An upright exhaust silencer needs closing at its lower end. Rain and condensed water collect there and must get out.

- The silencer's wall is a steel tube, 450 mm outside and 2 mm thick, cut square.
- Below, the silencer stands on two upright plates, each 4 mm thick and 330 mm long, 180 mm apart over their outer faces and centred.
- An insulating jacket covers the underside, with a 20 mm opening on the axis.
- The gas is at most 10 kPa above the outside air. It leaves by a pipe of 146 mm bore.
- The exhaust is up to 550 °C at the engine, and the silencer cools to outdoor temperature after each run.
- One a set, 200 a year.

Pressure sets the thickness. Held only at its rim, a 3 mm disc bends to 1.24 × 0.01 × 223² / 3² = 69 MPa at its middle. At 2 mm it would be 154 MPa, too near the yield of hot mild steel. The plates underneath help, but are not counted.

The disc is laser-cut from DC01, a mild steel that welds readily to the wall and to the foot. A flat disc needs no press tool at 200 a year.

It is 450 mm across, as wide as the wall, which stands on it. So the floor can go on once the inside is finished, and the seam is welded from outside all the way round.

A 6 mm hole on the axis lets the water out, between the foot's two plates and through the jacket's opening. Its area is 28 mm² against 16,800 mm² in the outlet pipe, under 0.2%, so little gas and noise escape there.

The model, in FreeCAD:

```python
"""Silencer floor."""

import FreeCAD as App
import Part
from FreeCAD import Vector

SILENCER_D = 450
SILENCER_T = 3
bore = 6

floor = Part.makeCylinder(SILENCER_D / 2, SILENCER_T)
result = floor.cut(Part.makeCylinder(bore / 2, SILENCER_T))

Part.show(result)
```
